Three jaws of a keyless drill chuck must be carried round with its sleeve, kept at 120 degrees, and spread again when it opens. Counting from the nose face, the sleeve has a 24 mm mouth with six 90 degree V-grooves at 60 degrees, flanks meeting at 13.7 mm radius, and from 2 mm a cone of 21 degrees half-angle. The jaws' backs slide on that cone; each jaw is 5.4 mm wide, but 7 mm in the outer 2 mm, and its rear end travels back to 36 mm. A screw head of 27 mm diameter moves inside, its front face between 13.5 and 32 mm, and must stop at 13.5. Behind are a shell bore of 36 mm from 37 mm on, and the body: a 24 mm boss from 42 and a flange at 47.5. Shanks up to 16 mm pass through, hand torque reaches 7.5 N m, and 10,000 a year are needed.

This is a thin cage that must keep its shape through hardening. I turn it from 16MnCr5 bar, mill the ridges and slots, carbonitride it, and grind the outside.

Each slot follows the cone at 21 degrees. It is 5.6 mm wide and opens to 7.4 mm in the outer 2.2 mm. The ledges so formed lift the jaws by their ribs as they are drawn back, so no springs are needed. The slots are wider than the jaws by 0.2 and 0.4 mm because the fingers may move in the quench. They stop about 6 mm short of the rear, and the closed ring left there ties the three fingers together.

The chamber is 27.2 mm for the screw's head, with its floor at 13.5 mm as the stop. The throat of 16.5 mm passes a 16 mm shank. Six ridges with 0.12 mm of play take the hand torque. A rear land of 35.9 mm centres the guide in the shell, and a length of 47.4 mm leaves 0.1 mm to the flange.

CAD program (CadQuery, mm):

```python
"""Jaw guide."""

import cadquery as cq
from math import hypot, radians, sin, tan

EDGE = 0.5
ROOT_R = 0.8
SEAT_ANGLE = 21
SLOPE = tan(radians(SEAT_ANGLE))
MOUTH_D, MOUTH_L = 24, 2
RIDGES = 6
VEE_TIP_R = 13.7
VEE_SIDE = 4
JAWS = 3
GUIDE_L, GUIDE_D, GUIDE_LAND_D, GUIDE_LAND_L = 47.4, 35, 35.9, 9
GUIDE_PLAY, SPIGOT_L, RIDGE_PLAY, RIDGE_D, RIDGE_ROOT_R = 0.05, 7, 0.12, 26.6, 2.2
THROAT_D, CHAMBER_D, FLOOR_Z = 16.5, 27.2, 13.5
SLOT_W, SLOT_L, SLOT_DEPTH, STEP_W, STEP_DEPTH = 5.6, 34.5, 13.5, 7.4, 2.2  # with room for quench movement
SEAT_PLANE = cq.Plane(origin=(MOUTH_D / 2, 0, MOUTH_L), xDir=(SLOPE, 0, 1), normal=(1, 0, -SLOPE))


def seat_z(d):
    """Where the conical seat has the diameter d."""
    return MOUTH_L + (d - MOUTH_D) / 2 / SLOPE


def half_section(*corners):
    """Corners given as (diameter, z), as points of the half section."""
    return [(d / 2, z) for d, z in corners]


def mouth(length, play=0):
    """The sleeve's mouth with its six V-grooves; with play, the guide's nose with its ridges."""
    return (
        cq.Workplane("XY")
        .transformed(rotate=(0, 0, 180 / RIDGES))
        .circle(MOUTH_D / 2 - play)
        .extrude(length)
        .union(
            cq.Workplane("XY")
            .polarArray(VEE_TIP_R - VEE_SIDE * sin(radians(45)), 180 / RIDGES, 360, RIDGES)
            .polygon(4, (VEE_SIDE - 2 * play) / sin(radians(45)))
            .extrude(length)
        )
    )


land_z = GUIDE_L - GUIDE_LAND_L
section = (
    cq.Sketch()
    .polygon(half_section(
        (THROAT_D, 0), (RIDGE_D, 0), (RIDGE_D, seat_z(RIDGE_D + 2 * GUIDE_PLAY)),
        (GUIDE_D, seat_z(GUIDE_D + 2 * GUIDE_PLAY)), (GUIDE_D, land_z - 2 * EDGE), (GUIDE_LAND_D, land_z),
        (GUIDE_LAND_D, GUIDE_L), (CHAMBER_D, GUIDE_L), (CHAMBER_D, FLOOR_Z), (THROAT_D, FLOOR_Z), (THROAT_D, 0)))
    .vertices(">Y")
    .chamfer(EDGE)
    .reset()
    .vertices("<X and <Y")
    .chamfer(EDGE)
    .reset()
    .vertices(cq.selectors.NearestToPointSelector((CHAMBER_D / 2, FLOOR_Z, 0)))
    .fillet(ROOT_R)
    .reset()
)
guide = cq.Workplane("XZ").placeSketch(section).revolve(360, (0, 0, 0), (0, 1, 0))

nose = (
    mouth(SPIGOT_L, RIDGE_PLAY)
    .edges("|Z")
    .filter(lambda e: hypot(e.Center().x, e.Center().y) < MOUTH_D / 2)
    .fillet(RIDGE_ROOT_R)
)
# what is cut away leaves the six ridges
round_nose = cq.Workplane("XY").circle(GUIDE_D / 2).extrude(SPIGOT_L).cut(nose)
guide = guide.cut(round_nose)

slot = cq.Workplane(SEAT_PLANE).slot2D(2 * SLOT_L + SLOT_W, SLOT_W).extrude(SLOT_DEPTH, both=True)
# the steps lift the jaws by their ribs as the chuck opens
step = cq.Workplane(SEAT_PLANE).rect(2 * SLOT_L, STEP_W).extrude(STEP_DEPTH, both=True)
for tool in (slot, step):
    for i in range(JAWS):
        guide = guide.cut(tool.rotate((0, 0, 0), (0, 0, 1), i * 360 / JAWS))

result = guide
```
